A driverless stacker pushes its forks into pallets at 0.3 m/s. Each fork needs a nose that leads it in and carries a sensor looking ahead. The datum is the middle of the fork's end, on its top face; x runs back along the fork.
- The fork is a steel channel, open below: 180 wide outside, web 6 thick, 36 deep at its end. Inside, the web is flat to y ±74, then curves into the sides.
- Two countersunk M6 screws come down through the web at x 24, y ±52.
- Sensor: M12 x 1 barrel, 40 long, with a nut 17 across flats behind its wall; a cable leaves to the rear. It looks forward.
- Nothing may stand above the fork's top or more than 40 below it.
- Reach at most 70 ahead of the fork's end.
- Expect knocks against wooden blocks. 600 a year.

The nose needs a solid front, a hollow for the sensor and accurate seats. It is milled from 6061-T6 plate in two set-ups, and the sensor's thread is then cut in a jig. Aluminium is light at the far end of the fork and quick to mill.

It reaches 60 ahead and narrows from 180 to 110 with rounded corners, so that it slides off a block it meets off centre.

A tongue, 45 long and 132 wide, goes under the web. It lies 6 below the top, which brings both top faces level. At ±66 it stays on the flat part of the web, clear of the bends. The M6 threads have 14 mm of depth in its solid sides.

A pocket from below, 50 wide, houses the sensor and is open to the rear for the cable. The front wall is 18 thick and takes the knocks. The sensor sits 23 below the top, midway in the pocket's 26 mm height, which leaves room for its nut.

CAD program (OpenSCAD, mm):

```openscad
// Fork tip. Its origin is on top, where it meets the fork.

$fn = 96;
eps = 0.01;

FORK_W = 180;
FORK_T = 6;
TIP_L = 60;
TIP_H = 36;
TIP_W = 110;
TIP_TONGUE = 45;
TIP_BOLT = [24, 52];
SENSOR_D = 12;
PITCH = 1;  // M6, ISO 261
SIDES = [-1, 1];

TIP_WALL = 18;
TIP_SENSOR_Z = -23;
TIP_POCKET = 50;
TIP_ROOF = 10;
TONGUE_W = 132;
TIP_OUTLINE = both_sides([
    [-TIP_L, TIP_W / 2, 15],
    [-12, FORK_W / 2, 15],
    [0, FORK_W / 2, 0],
    [0, TONGUE_W / 2, 9],
    [TIP_TONGUE, TONGUE_W / 2, 8]
]);

// Completes half an outline by its mirror image about x.
function both_sides(half) = concat(
    half,
    [for (i = [len(half) - 1:-1:0]) [half[i].x, -half[i].y, half[i].z]]
);

function xy(p) = [p.x, p.y];
function unit(v) = v / norm(v);

// The points of a corner p of radius r, on the way from before to after.
function corner(before, p, after, r) =
    r == 0 ? [p] :
    let (
        back = unit(before - p),
        ahead = unit(after - p),
        half = acos(back * ahead) / 2,
        centre = p + unit(back + ahead) * r / sin(half),
        start = p + back * r / tan(half) - centre,
        from = atan2(start.y, start.x),
        sweep = -sign(cross(back, ahead)) * (180 - 2 * half),
        steps = ceil($fn * abs(sweep) / 360)
    )
    [for (i = [0:steps])
        let (a = from + sweep * i / steps)
        centre + r * [cos(a), sin(a)]];

// A face through the corners [x, y, radius].
module outline(points) {
    n = len(points);
    polygon([
        for (i = [0:n - 1])
            each corner(xy(points[(i + n - 1) % n]), xy(points[i]),
                        xy(points[(i + 1) % n]), points[i].z)
    ]);
}

// Goes down from the origin.
module hole(diameter, depth) {
    translate([0, 0, -depth])
        cylinder(d = diameter, h = depth + eps);
}

module blind_thread(size, depth) {
    hole(size, depth);
    hole(size - PITCH, depth + 3 * PITCH);
}

difference() {
    translate([0, 0, -TIP_H])
        linear_extrude(TIP_H)
            outline(TIP_OUTLINE);

    // room for the fork on the tongue
    translate([0, -FORK_W / 2 - eps, -FORK_T])
        cube([TIP_TONGUE + eps, FORK_W + 2 * eps, FORK_T + eps]);

    // pocket, open below and at the tongue's end
    translate([0, 0, -TIP_H - eps])
        linear_extrude(TIP_H - TIP_ROOF + eps)
            outline(both_sides([
                [TIP_WALL - TIP_L, TIP_POCKET / 2, 9],
                [TIP_TONGUE + eps, TIP_POCKET / 2, 0]
            ]));

    // sensor
    translate([-TIP_L, 0, TIP_SENSOR_Z])
        rotate([0, -90, 0])
            hole(SENSOR_D, TIP_WALL + eps);

    // bolts
    for (s = SIDES)
        translate([TIP_BOLT.x, s * TIP_BOLT.y, -FORK_T])
            blind_thread(6, 14);
}
```
